Nine of these pistons in each axial piston pump press mineral oil of -20 to 90 °C at 250 bar, with peaks of 315 bar, while a plate tilted by 18° drives them in and out at up to 2,600 rpm. Counted from the front face of the barrel, each runs in a bronze bore of 17.00 mm that widens to 17.5 mm at a depth of 47.5 mm and is closed at 52.5 mm; the centre of its ball joint travels between 29 and 7 mm ahead of that face. The joint's other half is a slipper with a 13.06 mm socket, whose lip closes 2.5 mm past the centre and which needs oil from the bore; a spring with little to spare holds the slippers down, and 54,000 pistons are needed a year.

The oil pushes with 227 mm² × 25 MPa = 5.7 kN, and the tilt adds 5.7 × tan 18° = 1.8 kN sideways at the ball. The 8 mm neck therefore sees about 120 MPa in compression and 1.84 kN × 7.5 mm / 50 mm³ = 275 MPa in bending. I turn the piston from 42CrMo4, then grind, nitride and lap it, so that a hard surface runs on the bronze.

The neck is slim enough for the slipper's lip to stay on the ball at 18°. The shank is 16.97 mm, which leaves 0.03 mm for oil. It ends 57 mm from the ball's centre: 28 mm stay in the bore when the piston is out, and 2.5 mm remain to the bottom when it is in.

An 11 mm hole, 43 mm deep, takes out 31 g. At 2,600 rpm that spares the slipper spring 0.031 kg × 819 m/s² = 25 N per piston. A 2 mm hole leads on through the ball to the slipper.

CAD program (OpenSCAD, mm):

```openscad
// Piston.

$fn = 96;

PLAY = 0.03;
PISTON_D = 17;
BALL_R = 6.5;
NECK_R = 4;
NECK_FILLET = 1.5;
BALL_FLAT = 6.2;
PISTON_SHOULDER = 9;
PISTON_L = 57;
HOLLOW_D = 11;
HOLLOW_L = 43;
OIL_D = 2;
eps = 0.01;

PISTON_R = (PISTON_D - PLAY) / 2;

// Points of an arc around c, from angle a to angle b.
function arc(c, r, a, b) =
    let (n = ceil(abs(b - a) * $fn / 360))
    [for (i = [0:n]) let (t = a + (b - a) * i / n) c + r * [cos(t), sin(t)]];

// Angle, seen from the ball's centre, where the fillet between a ball at the origin and its neck touches the ball.
function ball_and_neck(ball, neck, blend) = acos((neck + blend) / (ball + blend));

module profile() {
    on_ball = ball_and_neck(BALL_R, NECK_R, NECK_FILLET);
    fillet_x = NECK_R + NECK_FILLET;
    fillet_z = (BALL_R + NECK_FILLET) * sin(on_ball);

    polygon(concat(
        arc([0, 0], BALL_R, -asin(BALL_FLAT / BALL_R), on_ball),
        arc([fillet_x, fillet_z], NECK_FILLET, 180 + on_ball, 180),
        arc([fillet_x, PISTON_SHOULDER - NECK_FILLET], NECK_FILLET, 180, 90),
        [
            [PISTON_R, PISTON_SHOULDER],
            [PISTON_R, PISTON_L - 0.8],
            [PISTON_R - 0.4, PISTON_L],
            [0, PISTON_L],
            [0, -BALL_FLAT]
        ]
    ));
}

module piston() {
    difference() {
        rotate_extrude() profile();

        // hollow
        translate([0, 0, PISTON_L - HOLLOW_L])
            cylinder(d = HOLLOW_D, h = HOLLOW_L + eps);

        // oil hole
        translate([0, 0, -BALL_FLAT - eps])
            cylinder(d = OIL_D, h = BALL_FLAT + PISTON_L + 2 * eps);
    }
}

piston();
```
